A hand-squeezed spring clamp holds two glass flanges together; this is its lower half. Positions are from the pivot axis, with the glass in front.

- Pivot: 5 mm pin. The other lever's walls straddle this one, 41.8 mm apart inside.
- Between this lever's own walls: two spring coils on a tube 36.5 mm long.
- Glass flange: 57 mm across, axis 46 mm in front, underside 10.6 mm down, top face 1.9 mm up. The neck below it is 41 mm across. Locate the flange and bear under it with 39 N.
- Two spring legs press down 18 mm behind the pivot, up to 61 N each.
- The other handle starts 35.5 mm behind and 6 mm above the pivot and slopes down and back at 57.5°. It must be able to swing 8.6° towards this lever's handle and stop there. Fingers pull with 28 N.
- Autoclave at 121 °C under spring load.
- 5,000 a year.

The spring load never rests, even at 121 °C, where plastic would creep. I use 5052-H32 aluminium sheet, 1.9 mm thick, and at this volume a press tool can blank and form it in one thickness.

The walls are 41 mm apart outside at the pivot, 0.4 mm a side inside the other lever, and leave 37.2 mm for the tube. Ahead of the pivot they spread by 16.5° each and cradle the flange with 0.3 mm of play. They end 3.4 mm below the glass joint.

The fork's slot is 44 mm wide, 1.5 mm a side clear of the neck, and narrows towards the pivot to keep more web. Behind the pivot a dome and a bulge stiffen the knee. The handle is a curved channel 26 mm wide, bent down at 63.5° inside the other one, and the two meet edge to edge as the stop.

The model, in build123d:

```python
"""Lower lever, drawn upside down: the pivot axis is y through the origin, the fork points to +x, and +z is down in use."""

from math import copysign, cos, radians, sin, tan
from typing import NamedTuple
from build123d import *

BASE_FLANGE = 12.5
MEMBRANE_PINCHED = 0.12
FUNNEL_FLANGE, THROAT_BLEND = 8, 1.2
THROAT_R = 23
PIVOT_X = 46
SHEET, BEND_R, RIB_BLEND = 1.9, 2, 2
BOW_H, BOW_R, BOW_SLOPE = 0.7, 150, 2  # the upper prongs are bowed, and lie on the flange in line with its axis
JAW_PRESS = 0.04  # the sprung jaw is drawn this far into the flange
WEB_IN = (BASE_FLANGE + MEMBRANE_PINCHED + FUNNEL_FLANGE + BOW_H - JAW_PRESS) / 2
WEB_OUT = WEB_IN + SHEET
LOWER_HALF, SIDE_PLAY = 20.5, 0.4
UPPER_HALF = LOWER_HALF + SIDE_PLAY + SHEET
FLARE_X, UPPER_FORK, LOWER_FORK, WALL_ROOT = 7, 59, 56.5, 9
BULGE_X, BULGE_R, BULGE_H = -19, 11.5, 4.5  # in front of the lower lever's knee
NOTCH_X, NOTCH_HALF = 19.5, 12
HANDLE_HALF, HANG_D, HANG_FROM_TIP = 13, 6, 16


class Lever(NamedTuple):
    half: float  # half width at the pivot
    flare: float  # angle at which the walls spread toward the fork
    fork: float  # from the pivot to the fork's tips
    slot: float  # half width between the prongs
    rib_x: float  # middle of the dome that stiffens the knee
    rib_h: float
    knee_r: float  # bend radius of the web at the knee
    crown_r: float  # bend radius of the rib's crown there
    droop: float  # angle of the handle, away from the back
    channel_r: float  # radius of the handle's section
    depth: float  # from its crown to the bent web
    land: float  # from its crown to its blunted edges, on which the handles meet
    length: float
    tip: float  # height over which its end is rounded
    waist: list  # edge of the web as it narrows to the handle, (x, y)
    wall: list  # edge of the side wall from the rear, (x, z)


UPPER = Lever(half=UPPER_HALF, flare=18, fork=UPPER_FORK, slot=THROAT_R + THROAT_BLEND, rib_x=-17, rib_h=3.5, knee_r=5, crown_r=22,
              droop=57.5, channel_r=22, depth=7.5, land=5.5, length=96.5, tip=9,
              waist=[(-21.5, 16.5, 4), (-35, HANDLE_HALF, 15)],
              wall=[(-21.5, WALL_ROOT), (3, -8.5, 6), (11.5, 7, 5), (UPPER_FORK - 3, 7, 3), (UPPER_FORK, WALL_ROOT)])
LOWER = Lever(half=LOWER_HALF, flare=16.5, fork=LOWER_FORK, slot=22, rib_x=-20, rib_h=3, knee_r=10, crown_r=9,
              droop=-63.5, channel_r=18, depth=8.5, land=7, length=90, tip=17,
              waist=[(-24.5, 16, 3.5), (-36, HANDLE_HALF, 15)],
              wall=[(-24.5, WALL_ROOT), (-24.5, 4.5, 4), (-6, -6, 6), (2, -6, 5), (8.5, 1.5, 3), (LOWER_FORK, 1.5, 3.5), (LOWER_FORK, WALL_ROOT)])
PIN_HOLE_D = 5.2


def outline(points, plane=Plane.XY):
    """A face through points (u, v); a third number rounds that corner."""
    with BuildSketch() as sketch:
        Polygon(*(p[:2] for p in points), align=None)
        for u, v, radius in (p for p in points if len(p) > 2):
            fillet(sketch.vertices().sort_by_distance((u, v, 0))[0], radius)
    return plane * sketch.face()


def mirrored(half):
    """A plan outline from its half on the +y side."""
    return half + [(p[0], -p[1], *p[2:]) for p in reversed(half)]


def handle_plane(lever):
    """On the crown where the straight handle begins: x runs to the tip, z out of the back."""
    a, r = radians(lever.droop), copysign(lever.crown_r, lever.droop)
    origin = (lever.rib_x - r * sin(a), 0, WEB_OUT + lever.rib_h - r * (1 - cos(a)))
    return Plane(origin, x_dir=(-cos(a), 0, -sin(a)), z_dir=(-sin(a), 0, cos(a)))


def lever_form(lever, inset):
    """The solid under a lever's outer face (inset 0) or its inner face (inset SHEET), running on past the trimmed edge."""
    handle, way, flare = handle_plane(lever), copysign(1, lever.droop), radians(lever.flare)
    top, crown, half = WEB_OUT - inset, WEB_OUT + lever.rib_h, lever.half - inset
    front, reach, floor = lever.fork + 10, lever.length + 40, -150
    end = handle.from_local_coords((reach + 10, 0, -lever.depth - inset))
    knee_x, kink_x = end.X + (top - end.Z) / tan(radians(lever.droop)), FLARE_X + inset * tan(flare / 2)

    with BuildPart() as rib:  # a dome on the web that runs round the knee into the handle's channel
        with BuildSketch(Plane.YZ.offset(lever.rib_x)) as section:
            with Locations((0, crown - lever.channel_r)):
                Circle(lever.channel_r - inset)
            with Locations((0, crown - inset)):
                Rectangle(2 * lever.channel_r, 2 * (lever.depth + RIB_BLEND), mode=Mode.INTERSECT)
        revolve(axis=Axis((lever.rib_x, 0, crown - way * lever.crown_r), (0, -way, 0)), revolution_arc=abs(lever.droop))
        extrude(rib.faces().filter_by(Plane(handle.origin, z_dir=handle.x_dir)), reach)
        revolve(split(section.sketch, Plane.XZ, mode=Mode.PRIVATE).faces(), Axis((lever.rib_x, 0, 0), (0, 0, 1)), 180)

    dip, slope = BOW_H + BOW_R * (1 / cos(radians(BOW_SLOPE)) - 1), tan(radians(BOW_SLOPE))
    bowed = [(front, top - dip + (front - PIVOT_X) * slope), (PIVOT_X, top - dip, BOW_R), (PIVOT_X - dip / slope, top, BOW_R)]
    jaw = bowed if lever is UPPER else [(front, top)]
    side = [(front, floor), *jaw, (knee_x, top, lever.knee_r - way * inset), (end.X, end.Z), (end.X, floor)]
    plan = [(end.X, half), (kink_x, half, 20 + inset), (front, half + (front - kink_x) * tan(flare))]
    with BuildPart() as form:
        extrude(outline(side, Plane.XZ), 50, both=True)
        extrude(outline(mirrored(plan)), 200, both=True, mode=Mode.INTERSECT)
        shoulders = form.edges().filter_by(lambda e: (e @ 0).Y * (e @ 1).Y > 0 and min((e @ 0).Z, (e @ 1).Z) > floor + 1)
        fillet(shoulders, BEND_R + SHEET - inset)
        add(rib.part)
        fillet(form.edges(Select.NEW).filter_by(lambda e: handle.to_local_coords(e.center()).X < reach - 1), RIB_BLEND + inset)
        if lever is LOWER:
            with Locations((BULGE_X, 0, WEB_OUT + BULGE_H - BULGE_R)):
                Sphere(BULGE_R - inset, rotation=(90, 0, -90))
            fillet(form.edges(Select.NEW), RIB_BLEND + inset)
    return form.part


lever = LOWER

handle, rear, fork, far = handle_plane(lever), lever.wall[0][0], lever.fork, 140
tip = handle.from_local_coords((lever.length, 0, 0))
plan = [(fork, far), (rear, far), *lever.waist, (-far, HANDLE_HALF)]
notched = [(PIVOT_X - NOTCH_HALF, lever.slot, 20), (NOTCH_X, NOTCH_HALF, 1.5)]
round_the_throat = [(PIVOT_X - lever.slot, lever.slot, lever.slot - 0.2)]  # centres the funnel as the clamp is pushed home
slot = [(fork + 1, lever.slot + 2.5), (fork - 1.5, lever.slot, 3), *(round_the_throat if lever is UPPER else notched)]
below_wall = [*lever.wall, (fork + 1, WALL_ROOT), (fork + 1, -far), (rear - 0.5, -far), (rear - 0.5, WALL_ROOT)]
past_land = [handle.from_local_coords((s, 0, -lever.land - drop)) for s, drop in ((5, 3), (20, 0), (far, 0), (far, 3))]
with BuildPart() as part:
    add(lever_form(lever, 0))
    add(lever_form(lever, SHEET), mode=Mode.SUBTRACT)
    extrude(outline(mirrored(plan)) - outline(mirrored(slot)), far, both=True, mode=Mode.INTERSECT)
    extrude(outline(below_wall, Plane.XZ), far, both=True, mode=Mode.SUBTRACT)
    extrude(outline([(p.X, p.Z) for p in past_land], Plane.XZ), far, both=True, mode=Mode.SUBTRACT)
    with BuildSketch(Plane.YZ):  # round end of the handle
        with Locations(Location((0, tip.Z + copysign(lever.tip, lever.droop)), -copysign(90, lever.droop))):
            Rectangle(far, far, align=(Align.MIN, Align.CENTER))
            Ellipse(lever.tip, HANDLE_HALF + 0.1, mode=Mode.SUBTRACT)
    extrude(amount=-far, mode=Mode.SUBTRACT)
    with Locations(Plane.XZ):
        Hole(PIN_HOLE_D / 2)
    if lever is UPPER:
        with Locations(handle * Pos(lever.length - HANG_FROM_TIP, 0)):
            Hole(HANG_D / 2, lever.depth)

result = part.part
```
